- The piece joins the upright and the top plate of a rover's wheel leg, where the leg leans inward at 45° over the wheel.
- Datum: the wheel's middle; y inboard, z up.
- Upright below: outer face at y = -142, upper edge at z = 150, 96 mm wide, open between two 18 mm rails.
- Top plate above: outer edge at y = -82, from z = 202 to 210, 96 mm wide.
- Two ribs, 10 mm wide and 19 mm deep, run behind it at x = ±39. They have M4 threads 15 and 73 mm up the slope from the outer knee.
- A cable tie must pass round one side of it together with its rib.
- Load: 700 N upward at the wheel's middle.
- Stones and dust; 12 a year.

Alone this plate would be poor. At the knee 700 N × 139 mm on two rails of 18 × 6 mm gives 97,000 / 216 = 450 MPa, close to yield even in 7075-T6. Screwed to 19 mm deep ribs it becomes their outer flange, and 6 mm is enough.

The rails continue the upright's, with a 60 mm opening between them that starts at the knee. The opening saves weight and lets the cable tie round one rail. A 22 mm bar closes the upper end and ties the rails together.

Both ends are cut at 45°, so the lower one lies flat on the upright's edge and the upper one stands flat against the top plate. A 0.4 mm land replaces the knife edge that a full mitre would leave.

It is milled from plate with the inner face up, so that one chamfer mill cuts both mitres in the same clamping. Four 4.5 mm holes match the ribs.

The model, in build123d:

```python
"""Leg slope. Its outer face lies on z = 0, the knee on the x axis; both ends are mitred."""

import math
from build123d import *

LEG_W = 96
LEG_RAIL = 18
KNEE_Z = 150
LEG_TOP = 210
SLOPE_T, SLOPE_BAR = 6, 22
SLOPE_RUN = LEG_TOP - KNEE_Z
SLOPE_L = SLOPE_RUN * math.sqrt(2)
RIB_X = (LEG_W - LEG_RAIL) / 2
RIB_SCREW_S = (15, 73)
CLEAR = {2: 2.4, 3: 3.4, 4: 4.5, 5: 5.5, 6: 6.6, 8: 9}
DOWN = (Align.CENTER, Align.CENTER, Align.MAX)


def outline(points, plane=Plane.XY):
    return plane * Face(Wire.make_polygon(points))


def drilled(places, d, depth):
    with Locations(*places):
        Cylinder(d / 2, depth, align=DOWN, mode=Mode.SUBTRACT)


SLOPE_LAND = 0.4

a, b = SLOPE_LAND, SLOPE_L - SLOPE_LAND
with BuildPart() as slope:
    extrude(outline([(a, 0), (a, -a), (SLOPE_T, -SLOPE_T), (SLOPE_L - SLOPE_T, -SLOPE_T), (b, -a), (b, 0)], Plane.YZ), LEG_W / 2, both=True)
    with BuildSketch():
        RectangleRounded(LEG_W - 2 * LEG_RAIL, 2 * (SLOPE_L - SLOPE_BAR), 3.2)
    extrude(amount=-SLOPE_T, mode=Mode.SUBTRACT)
    drilled([Pos(side * RIB_X, s) for side in (1, -1) for s in RIB_SCREW_S], CLEAR[4], SLOPE_T)

result = slope.part
```
